This piece joins a new gas pipe, an air valve and a pressure gauge into one air space. The datum is its front face, square to the pipe's axis.

- Rear end, on the axis: takes a 3/4-14 NPT male pipe.
- Front face, on the axis: takes a valve with a 1/8-27 NPT male thread that enters 6.4 mm.
- Top: takes a gauge stem with a 1/4-18 NPT male thread that enters 8 mm. Its axis is square to the pipe's, 18 mm behind the front face.
- All three stay openly connected; air at 30 psi.
- The stem brings 5.0 N m of bending from knocks.
- A fitter turns the piece onto the pipe with a spanner, lightly, with sealant.
- Damp building sites; no more than 190 g; low material cost.
- 50,000 a year.

Three threaded ports and a spanner grip suggest hexagon bar, turned from both ends and then cross-drilled. Free-cutting steel is far cheaper than brass for a piece this heavy; nickel and chrome plating keep off rust.

The bar is 28.6 mm across flats. The pipe thread is 26.48 mm at its mouth, so about 1.06 mm of wall is left at the flats, enough for 30 psi but not for a hard pull on the spanner. A 31.75 mm bar would add 59 g and exceed the mass limit.

The pipe thread is 16 mm deep in a 19 mm bore. With the gauge port centred 18 mm behind the front face, a length of 46 mm leaves about 2.3 mm between that port's thread and the pipe bore. An 8.85 mm hole joins all three. The gauge port is drilled 12.5 mm deep and breaks into it, while the stem's tip stops 1.9 mm short of it. Both small ports have straight threads, in which the taper threads wedge.

CAD program (CadQuery, mm):

```python
"""Body. The pipe port's thread narrows from PIPE_D to PIPE_END_D, and is drawn plain at its deep end's diameter"""

from math import cos, radians, tan
import cadquery as cq


def point(d, angle=118):
    """Length of a drill's point."""
    return d / 2 / tan(radians(angle / 2))


TAPER = 16
PIPE_D = 26.48
STEM_D = 13.45
STEM_MINOR = 11.5
VALVE_D = 10.15
VALVE_MINOR = 8.85
BODY_AF, BODY_L, BODY_FACE_D, CHAMFER_ANGLE = 28.6, 46, 28, 30
STEM_AT, PORT_CHAMFER = 18, 0.2
PIPE_THREAD, PIPE_DRILL, PIPE_DEPTH, VALVE_PORT, STEM_PORT, STEM_PORT_DEPTH = 16, 22.5, 19, 8.5, 10, 12.5
PIPE_END_D = PIPE_D - PIPE_THREAD / TAPER


def turned(*profile):
    """A round piece from the (radius, z) corners of its half section."""
    return cq.Workplane("XZ").polyline(profile).close().revolve(360, (0, 0), (0, 1))


def chamfer_drop(face_d, d):
    return (d - face_d) / 2 * tan(radians(CHAMFER_ANGLE))


def hexagon(flats, over, face_d, z0, z1):
    """A length of hexagon bar, turned to a diameter over its corners and chamfered at both ends."""
    drop = chamfer_drop(face_d, over)
    return (
        cq.Workplane("XY")
        .workplane(offset=z0)
        .polygon(6, flats / cos(radians(30)))
        .extrude(z1 - z0)
        .intersect(turned((0, z0), (face_d / 2, z0), (over / 2, z0 + drop), (over / 2, z1 - drop), (face_d / 2, z1), (0, z1)))
    )


def drilled(d, depth):
    """The room that a drill leaves under z = 0."""
    return turned((0, 0), (d / 2, 0), (d / 2, -depth), (0, -depth - point(d)))


stem_drill = (
    drilled(STEM_MINOR, STEM_PORT_DEPTH)
    .rotate((0, 0, 0), (1, 0, 0), -90)
    .translate((0, BODY_AF / 2, -STEM_AT))
)

result = (
    hexagon(BODY_AF, 1.2 * BODY_AF, BODY_FACE_D, -BODY_L, 0)
    .faces(">Z").workplane(origin=(0, 0, 0))
    .hole(VALVE_MINOR)
    .faces(">Z").workplane(origin=(0, 0, 0))
    .cskHole(VALVE_D, VALVE_D + 2 * PORT_CHAMFER, 90, VALVE_PORT)
    .faces("<Z").workplane(origin=(0, 0, -BODY_L))
    .hole(PIPE_DRILL, PIPE_DEPTH)
    .faces("<Z").workplane(origin=(0, 0, -BODY_L))
    .cskHole(PIPE_END_D, PIPE_D + 2 * PORT_CHAMFER, 90, PIPE_THREAD)
    .cut(stem_drill)
    .faces(">Y").workplane(origin=(0, BODY_AF / 2, -STEM_AT))
    .cskHole(STEM_D, STEM_D + 2 * PORT_CHAMFER, 90, STEM_PORT)
)
```
